A small robot arm turns on this part. Datum: the turning axis, with z = 0 at the plane where the part slides on a plastic ring, 78 to 90 mm in diameter.

- Below: a drive shaft whose 7 mm square runs from z = −3.1 to 5.9, with an M4 thread in its end and a 9 mm washer.
- A fixed stop below spans 78° between radii 28 and 37, with its middle at 215° from x toward y when the arm points straight ahead, along −y, from z = −3.1 to −1.1. The arm must turn 135° each way and meet it.
- Above: the shoulder's base disc, 91 across and 3 thick, held by four 2.9 tapping screws at x = ±29.5, y = ±20.6. Four screw heads, 5.5 across and 2.4 high, hang under it at x = ±9.3, y = 8 and 40.

The stretched arm tilts it with 1.04 N m. The drive's clutch slips at 1.7 N m. Dust. Two a year.

The tilt goes to the sliding ring: 1.04 N m / 42 mm = 25 N at the rim. That is little, so most of the disc can go. What remains is a rim 96 mm across, a 34 mm hub and four 6 mm spokes, printed in PA12.

The base disc lies in a 3 mm recess with 0.3 mm of play, flush with the rim, and centres itself there. Posts under it take the four tapping screws, and 3 mm pockets clear the hanging heads.

The hub has a square socket, broached to 6.95 mm, so the 7 mm shaft is pressed in without play. It starts 0.3 mm above the shaft's shoulder. The part therefore rests on the ring, not on the shaft.

A lug 12° wide under one spoke meets the stop: 78° + 12° leaves 270° of turn. It overlaps the stop by 1.7 mm in height and 6 mm radially. When the clutch slips, 55 N on 10 mm² is 5 MPa.

CAD program (FreeCAD, mm):

```python
"""Turntable. A spoked wheel; z = 0 is the rim that runs on the thrust ring."""

import math
import FreeCAD as App
import Part
from FreeCAD import Vector

BASE_T = 3.5
RING_R = 48
THRUST_BORE = 78
TURNTABLE_Z, TURNTABLE_H, SADDLE_T, SADDLE_R, SPOKE_R, SPOKE_ANGLE = 35.1, 9, 3, 45.5, 36, 35
SPOKE_W, TURNTABLE_HUB_D = 6, 34
BASE_LUG_R = (28, 34)
BASE_LUG_ANGLE = 12
CASE_HALF = 14
CASE_EDGE_X = (8, 40)
CASE_EDGE_Z = 9.3
SHAFT_SQUARE = 7
SQUARE_FROM = 14.5
STUB_END = 23.5
SOCKET = SHAFT_SQUARE - 0.05  # broached, a press fit without play
LINK_END_D = 20
PILOT = 2.3
TAPPING_HEAD = 6.2
WASHERS = {3: (7, 3.2, 0.5), 4: (9, 4.3, 0.8)}  # ISO 7089
PRINT_PLAY = 0.3  # a side, where a printed piece slips over or into another
Z = Vector(0, 0, 1)
SIDES = 1, -1


def sin(angle):
    return math.sin(math.radians(angle))


def cos(angle):
    return math.cos(math.radians(angle))


def polar(radius, angle):
    return radius * cos(angle), radius * sin(angle)


def four(x, y):
    return [(i * x, k * y) for k in (-1, 1) for i in SIDES]


def boss(d, height, way, *places):
    """Round bosses from each place along way."""
    return [Part.makeCylinder(d / 2, height, Vector(*at), way) for at in places]


def section(points):
    """A half section for revolving about z, from (radius, z) corners."""
    corners = [Vector(r, 0, z) for r, z in points]
    return Part.Face(Part.makePolygon(corners + corners[:1]))


def ring_piece(radii, middle, spread, zs):
    """A piece of a ring about z, spread evenly about its middle angle."""
    (inner, outer), (low, high) = radii, zs
    profile = section([(inner, low), (outer, low), (outer, high), (inner, high)])
    return profile.rotated(Vector(), Z, middle - spread / 2).revolve(Vector(), Z, spread)


def square(side, z):
    h = side / 2
    return Part.makePolygon([Vector(x, y, z) for x, y in ((-h, -h), (h, -h), (h, h), (-h, h), (-h, -h))])


def shaft_socket(shape, mouth, end):
    """Cuts the square socket for an output shaft, right through."""
    shape = shape.cut(Part.makeBox(SOCKET, SOCKET, end - mouth, Vector(-SOCKET / 2, -SOCKET / 2, mouth)))
    lead_in = Part.makeLoft([square(SOCKET + 0.8, mouth), square(SOCKET, mouth + 0.4)], True, True)
    return shape.cut(lead_in)


SADDLE_Z = TURNTABLE_H - SADDLE_T
SADDLE_SCREWS, SHOULDER_SCREWS = four(*polar(SPOKE_R, SPOKE_ANGLE)), [(side * CASE_EDGE_Z, y) for y in CASE_EDGE_X for side in SIDES]
BASE_SOCKET = [BASE_T + CASE_HALF + z - TURNTABLE_Z for z in (SQUARE_FROM + PRINT_PLAY, STUB_END)]  # its screw draws the turntable onto the thrust ring

mouth, end = BASE_SOCKET
table = Part.makeCylinder(RING_R, TURNTABLE_H)
table = table.makeFillet(1.5, [e for e in table.Edges if e.BoundBox.ZMin > TURNTABLE_H - 0.01])
table = table.cut(Part.makeCylinder(SADDLE_R + PRINT_PLAY, SADDLE_T, Vector(0, 0, SADDLE_Z)))

openings = Part.makeCylinder(THRUST_BORE / 2 + 1.5, SADDLE_Z)
openings = openings.cut(Part.makeCylinder(TURNTABLE_HUB_D / 2, SADDLE_Z))
for side in SIDES:
    spoke = Part.makeBox(2 * RING_R, SPOKE_W, SADDLE_Z, Vector(-RING_R, -SPOKE_W / 2, 0))
    openings = openings.cut(spoke.rotated(Vector(), Z, side * SPOKE_ANGLE))
for screw in boss(10, SADDLE_Z, Z, *[(x, y, 0) for x, y in SADDLE_SCREWS]):
    openings = openings.cut(screw)
table = table.cut(openings)

table = table.fuse(Part.makeCylinder(LINK_END_D / 2, -mouth, Vector(0, 0, mouth)))
table = table.fuse(ring_piece(BASE_LUG_R, SPOKE_ANGLE, BASE_LUG_ANGLE, (mouth, SADDLE_Z))).removeSplitter()
table = table.cut(Part.makeCylinder(WASHERS[4][0] / 2 + 1, SADDLE_T, Vector(0, 0, end)))
table = shaft_socket(table, mouth, end)
for hole in boss(TAPPING_HEAD, 3, -Z, *[(x, y, SADDLE_Z) for x, y in SHOULDER_SCREWS]):
    table = table.cut(hole)
for hole in boss(PILOT, SADDLE_Z + 1, Z, *[(x, y, -1) for x, y in SADDLE_SCREWS]):
    table = table.cut(hole)

result = table.removeSplitter()
Part.show(result)
```
